A gripper turns on a fixed hollow spindle that hangs in front of a housing. This part joins the two. Sizes in mm from the turning axis, at the spindle's upper seating face; y points back to the housing, z up.

- Spindle: a 23 mm flange against z = 0, a 7.45 mm stub standing 4 mm up, and M2.5 threads at x = ±8.6.
- Housing: a flat face at y = 7, x within ±19, from z = 1.5 upward. It has M2.5 threads at x = ±7, z = 8.5 and 29.5, and 3 mm pins at x = ±14, z = 23.5.
- A rack slides up and down in front of the housing. Its back is at y = 3.5. At its lowest it reaches z = 11.5 across x = ±19.5, and z = 4.8 within x = ±5.
- The grip pushes the spindle up with 60 N, or 117 N at a stall. The gear mesh, at y = 24, z = −7.5, adds up to 62 N sideways, 31 N forward and 25 N up or down, when the valve seats at 1.5 N m.
- The spindle's place sets a gear mesh, so it must return there after service. One a year.

The rack leaves 3.5 mm in front of the housing, so the bracket is a 3 mm back plate with a ledge at its foot. The ledge is 4.5 mm thick and ends 0.3 mm under the rack's lowest point. Screws in the back plate are countersunk, because the rack passes 0.5 mm in front of them.

The axis is only 4 mm from the plate's face. Grip and gear mesh together bend the ledge's root by up to 60 × 4 + 31 × 10 + 25 × 20 = 1050 N mm; across 26 × 4.5 mm that is about 12 MPa, or 15 MPa with the grip at a stall. So it can be printed solid in PETG, lying on its back, although this bending pulls across the layers. A thin rib at each side stiffens the corner and ends 0.5 mm below the rack.

The spindle's stub sits in a reamed 7.5 mm hole. Two reamed 3.1 mm holes fit over the housing's pins, so that the gear mesh comes back after the screws have been out.

The part in CadQuery (millimetres):

```python
"""Spindle bracket. The spindle's seating face, z = 0 in the brief, is at z = -115.5 here; x and y are the brief's."""

import cadquery as cq

M25_CLEAR = 2.7
M25_SINK = 5.6
LEAD_IN = 0.4
DOWEL_RUN = 3.1
HOUSING_W = 38
HOUSING_BOTTOM = -114
HOUSING_FRONT = 7
BRACKET_T, BRACKET_TOP, LEDGE_TOP, LEDGE_T, LEDGE_W = 3, -80, -111, 4.5, 26
LEDGE_CORNER, LEDGE_RIB_T, LEDGE_RIB_H = 6, 1.4, 6.5
BRACKET_SCREWS = [(x, z) for x in (-7, 7) for z in (-86, -107)]
BRACKET_DOWELS = [(-14, -92), (14, -92)]
SPINDLE_Z = LEDGE_TOP - LEDGE_T
SPINDLE_PILOT = 7.5
SPINDLE_SCREWS = [(-8.6, 0), (8.6, 0)]


def make_spindle_bracket():
    face = HOUSING_FRONT - BRACKET_T
    plate = (
        cq.Workplane("XY")
        .box(HOUSING_W, BRACKET_T, BRACKET_TOP - HOUSING_BOTTOM, centered=(True, False, False))
        .translate((0, face, HOUSING_BOTTOM))
    )
    ledge = (
        cq.Workplane("XY", origin=(0, 0, SPINDLE_Z))
        .moveTo(0, (HOUSING_FRONT - LEDGE_W / 2) / 2)
        .rect(LEDGE_W, HOUSING_FRONT + LEDGE_W / 2)
        .moveTo(0, 0)
        .circle(SPINDLE_PILOT / 2)
        .extrude(LEDGE_T)
        .faces("<Z").edges("%CIRCLE").chamfer(LEAD_IN)
        .edges("|Z").edges("<Y").fillet(LEDGE_CORNER)
    )
    # a rib at each side of the ledge
    rib = (
        cq.Workplane("YZ", origin=(LEDGE_W / 2 - LEDGE_RIB_T, 0, 0))
        .polyline([(LEDGE_CORNER - LEDGE_W / 2, LEDGE_TOP), (face, LEDGE_TOP), (face, LEDGE_TOP + LEDGE_RIB_H)])
        .close()
        .extrude(LEDGE_RIB_T)
    )
    return (
        plate.union(ledge).union(rib).union(rib.mirror("YZ"))
        .copyWorkplane(cq.Workplane("XY", origin=(0, 0, LEDGE_TOP)))
        .pushPoints(SPINDLE_SCREWS)
        .cskHole(M25_CLEAR, M25_SINK, 90)
        .copyWorkplane(cq.Workplane("XZ", origin=(0, face, 0)))
        .pushPoints(BRACKET_SCREWS)
        .cskHole(M25_CLEAR, M25_SINK, 90)
        .copyWorkplane(cq.Workplane("XZ", origin=(0, face, 0)))
        .pushPoints(BRACKET_DOWELS)
        .hole(DOWEL_RUN)
    )


result = make_spindle_bracket()
```
